- Closes each end of a laboratory robot's rear housing, hiding the screw heads on the side frame and giving a smooth surface to wipe.
- Datum: frame's outer face; y rearward from the housing's front; z from the bench.
- Area to cover: y = 0 to 264.5, z = 20 to 870.
- It is carried by two round posts, 25 mm across, that stand 72 mm out from the frame at (y, z) = (132, 200) and (132, 720). Their ends need a flat face, to which they are glued. One M4 screw from inside the frame holds each post.
- Screw heads on the frame stand out less than 4 mm.
- Side guards end 1 mm in front of y = 0.
- Room sideways: 150 mm at each end of the bench.
- Loads: wiping and knocks by hand.
- 15 to 32 °C, 70% ethanol.
- Two per machine, left and right: 600 a year.

An 850 mm tall shell at 600 a year is too large for an injection mould to pay, so I thermoform it from ABS. One mould serves both ends: the form is symmetrical about its mid-height, so the left shell is the right one turned over. The posts are not symmetrical, so they are glued in to suit each end: 245 mm below mid-height and 275 mm above it.

The wall is about 3 mm, which puts the outside 75 mm from the frame when the inside rests on the 72 mm posts. The outer face is flat for 105 mm of its depth, and both posts meet it there. Bevels lead from it to the front and rear.

The sides have 3° of draft so the shell comes off its mould. Outside edges are rounded to 8 mm and inside ones to 5 mm, which limits how far the sheet thins at the corners and leaves nothing sharp to wipe round. The shell has about 1.5 times the area of the flat sheet it is drawn from, so the sheet starts about 4.5 mm thick to leave 3 mm on average.

The rim ends 0.5 mm short of the frame, so the cover bears on its posts and does not rock on an uneven edge. Whether the formed ABS withstands repeated ethanol is still to be tested.

The model, in build123d:

```python
"""End cover, as it stands at the right end.

x runs outward from the frame's outer face. y = 500 is the housing's front,
and z = 0 is the cover's mid-height, 445 mm above the bench.
"""

from math import radians, tan
from build123d import *

SIDES = (-1, 1)
CUT = Mode.SUBTRACT
SKIN = 1.5
FOOT_H = 20
TOP = 870
HOUSE_Y, REAR_Y = 500, 763
COVER_D = 75
COVER_T = 3


def prism(plane, outline, amount, radius=0, mode=Mode.ADD):
    with BuildSketch(plane) as sketch:
        Polygon(*outline, align=None)
        if radius:
            fillet(sketch.vertices(), radius)
    extrude(sketch.sketch, amount, dir=plane.z_dir, mode=mode)


def corners(us, vs):
    return [(us[0], vs[0]), (us[1], vs[0]), (us[1], vs[1]), (us[0], vs[1])]


def end_cover_form(inset, skirt=0):
    """The faceted body of an end cover, with 3 degrees of draft."""
    half, draft = (TOP - FOOT_H) / 2 - inset, tan(radians(3))
    front, rear, depth = HOUSE_Y + inset, REAR_Y + SKIN - inset, COVER_D - inset
    with BuildPart() as p:
        prism(Plane.XY.offset(-TOP), [(-skirt, front - skirt * draft), (50 - inset * 0.7, front + 50 * draft), (depth, 578), (depth, 686),
                                       (42 - inset * 0.7, rear - 42 * draft), (-skirt, rear + skirt * draft)], 2 * TOP)
        prism(Plane.XZ, [(x, s * (half - x * draft)) for x, s in corners((-skirt, depth), SIDES)], -TOP, mode=Mode.INTERSECT)
        fillet(p.edges().filter_by(lambda e: e.center().X > 1), 8 - inset)
    return p.part


with BuildPart() as p:
    add(end_cover_form(0, skirt=-0.5))
    add(end_cover_form(COVER_T), mode=CUT)

result = p.part
```
